Design the bulkhead that hangs under the drone's deck at each end and carries the wheel-tilt unit. Quantity: 100 a year.

Datum: deck's underside on the centreline, at the bulkhead's outboard face; y across, z up, mm.

- Deck: 1.2 aluminium, ending 0.5 inboard of this face. One 3 mm rivet each side at y=±42, 6.5 inboard.
- Tilt unit, bolted to the outboard face with M3 screws at (±30, -62) and (±40, -9). The nuts must stay on the bulkhead.
- Its two motors, 22 diameter, pass inboard at y=±22, z=-14.5. Wheel leads pass at y=0, z=-41.
- Spine: 16 mm tube, ending here at y=0, z=-65.5, bonded.
- Hull rib, bonded to the outboard face outside a window of y=±45.5, z=-70 to 12.
- Hull inside: about 112 wide, 80 below the deck.

At touchdown the two wheels pull down with 170 N in all, 28 outboard of this face. Turns twist it by 8 N m about z.

The load path runs from four screws up to the deck, back into the spine and out to the hull's rib, while motors and leads need the middle free. That makes a U: a crossbar below, and two uprights ending in tabs under the deck.

It is laser-cut from 1.2 mm 5052, which folds without cracking, and both tabs are bent on the brake. The wheels' pull goes through the rib's adhesive into the hull and through the crossbar into the spine; the deck, a flat sheet, is too limp to hold it. On the uprights' laps alone, over 500 mm², 170 N makes about 0.3 MPa of shear. The pull's moment, 170 N x 28 mm = 4.8 N m, is shared by deck and spine, 65 mm apart, so about 73 N each.

The uprights run from y=34 to 50. That clears the motors by 1 mm and laps the hull's rib by 4.5 mm for the adhesive, which takes the twist. The crossbar is 23 mm high and leaves over 3 mm above and below the spine's 16.2 mm hole.

The 11 mm tabs turn inboard and take one rivet each. Clinch nuts in 4.2 mm holes hold the tilt unit's screws, so it comes off from outside.

The part in build123d (millimetres):

```python
"""End bulkhead. The origin is the brief's datum, but here x runs across, y up and z inboard."""

from build123d import *

WHEEL_R = 150
TUBE_D = 16
MOUNT_SCREWS = [(-30, -21), (30, -21), (-40, 32), (40, 32)]
SHEET, BEND_R, FLANGE, RIVET_D = 1.2, 1.2, 11, 3
DECK_Z = 191
END_TABS, END_RIVET_Y, SPINE_Z, RIVET_IN = (34, 50), 42, 125.5, 6.5


def rod(d, start, way, length):
    return Solid.make_cylinder(d / 2, length, Plane(start, z_dir=way))


def rounded_outline(corners):
    """A face from corners (u, v, radius)."""
    with BuildSketch() as outline:
        Polygon(*[c[:2] for c in corners], align=None)
        for u, v, radius in corners:
            if radius:
                fillet(outline.vertices().sort_by_distance((u, v, 0))[0], radius)
    return outline.sketch


def both_sides(corners):
    return corners + [(-u, v, radius) for u, v, radius in corners[::-1]]


BEND_START = -BEND_R - SHEET
CLINCH_M3_HOLE = 4.2
END_BULKHEAD_TABS = [(-END_TABS[1], -END_TABS[0]), END_TABS]
END_RIVETS = (-END_RIVET_Y, END_RIVET_Y)


def end_bulkhead_blank():
    hub = WHEEL_R - DECK_Z
    with BuildSketch() as blank:
        add(rounded_outline(both_sides([(38, hub - 36, 5), (END_TABS[1], hub - 22, 5), (END_TABS[1], BEND_START, 0), (END_TABS[0], BEND_START, 0), (END_TABS[0], hub - 13, 3)])))
        with Locations(*[(y, hub + z) for y, z in MOUNT_SCREWS]):
            Circle(CLINCH_M3_HOLE / 2, mode=Mode.SUBTRACT)
        with Locations((0, SPINE_Z - DECK_Z)):
            Circle(TUBE_D / 2 + 0.1, mode=Mode.SUBTRACT)
    return blank.sketch


blank = end_bulkhead_blank()
tabs = END_BULKHEAD_TABS
rivets = END_RIVETS

outer = BEND_R + SHEET
with BuildPart() as part:
    extrude(blank, SHEET)
    for start, stop in tabs:
        with BuildSketch(Plane.YZ.offset(start)):
            with Locations((-outer, outer)):
                Circle(outer)
                Circle(BEND_R, mode=Mode.SUBTRACT)
                Rectangle(outer, outer, align=(Align.MIN, Align.MAX), mode=Mode.INTERSECT)
            with Locations((0, outer)):
                Rectangle(SHEET, FLANGE - outer, align=(Align.MAX, Align.MIN))
        extrude(amount=stop - start)
    add([rod(RIVET_D + 0.1, (x, 1, RIVET_IN), (0, -1, 0), 3) for x in rivets], mode=Mode.SUBTRACT)

result = part.part
```
